- A soft wiper on the brush roller of a robot vacuum; it flicks dirt off hard floors into the suction mouth.
- Datum: roller's axis; radii in mm.
- Roller core: radius 10, 156 long, with a straight undercut groove: 2.2 wide from the surface to radius 9, widening to 4.2 at radius 7. End caps shut the groove.
- Floor: 20 below the axis. The roller rides on it by its own weight and can sink 1.5.
- Roller tunnel: radius 21.5.
- Motion: 1,400 rpm; torque 0.05 N m, or 0.2 N m when jammed.
- It meets grit, hair, damp floors and carpet, and owners replace the whole roller.
- 60,000 a year.

The groove is straight and the same all along, so the blade can be too: one silicone profile, extruded, and cut to 156 mm once it is in the core. A spiral blade would run more quietly but would need a twisted groove. Silicone stays supple in the wet and wipes without marking floors.

The foot copies the groove with 0.05 to 0.08 mm of room on each side. Extruded silicone varies by about 0.2 mm at this size, so a thick blade would stick. The blade is therefore wetted with alcohol and pulled in from the end, stretched by a tenth. That makes it 5% thinner, so even a neck of 2.3 mm shrinks to 2.19 mm and passes. Once the blade has relaxed, it is cut flush with the core. At 4 mm wide it can't pull out through the 2.2 mm mouth, and the end caps keep it from creeping sideways.

Outside the core the blade tapers from 2.1 mm to 1.0 mm at a radius of 19.9 mm. The thin tip bends over grit, while the thick root brings it upright again. It stays 1.6 mm clear of the tunnel and reaches the floor as the roller settles.

In a jam the tip force is 0.2 / 0.0199 = 10 N. At the root that bends the blade by about 0.9 MPa, even if one blade takes it all, spread over its 156 mm. A cable that catches only 20 mm folds the soft blade flat at a newton or two, and the core takes the rest.

CAD program (CadQuery, mm):

```python
"""Roller blade."""

import cadquery as cq

ROLLER_R = 20
CORE_R = 10
CORE_Y = (-88, 68)
FOOT = [(CORE_R + 0.5, 1.05), (9, 1.05), (7.05, 2), (7.05, -2), (9, -1.05), (CORE_R + 0.5, -1.05)]
BLADE = [*FOOT, (ROLLER_R - 0.1, -0.5), (ROLLER_R - 0.1, 0.5)]


def make_roller_blade():
    return cq.Workplane("XY").polyline(BLADE).close().extrude(CORE_Y[1] - CORE_Y[0])


result = make_roller_blade()
```
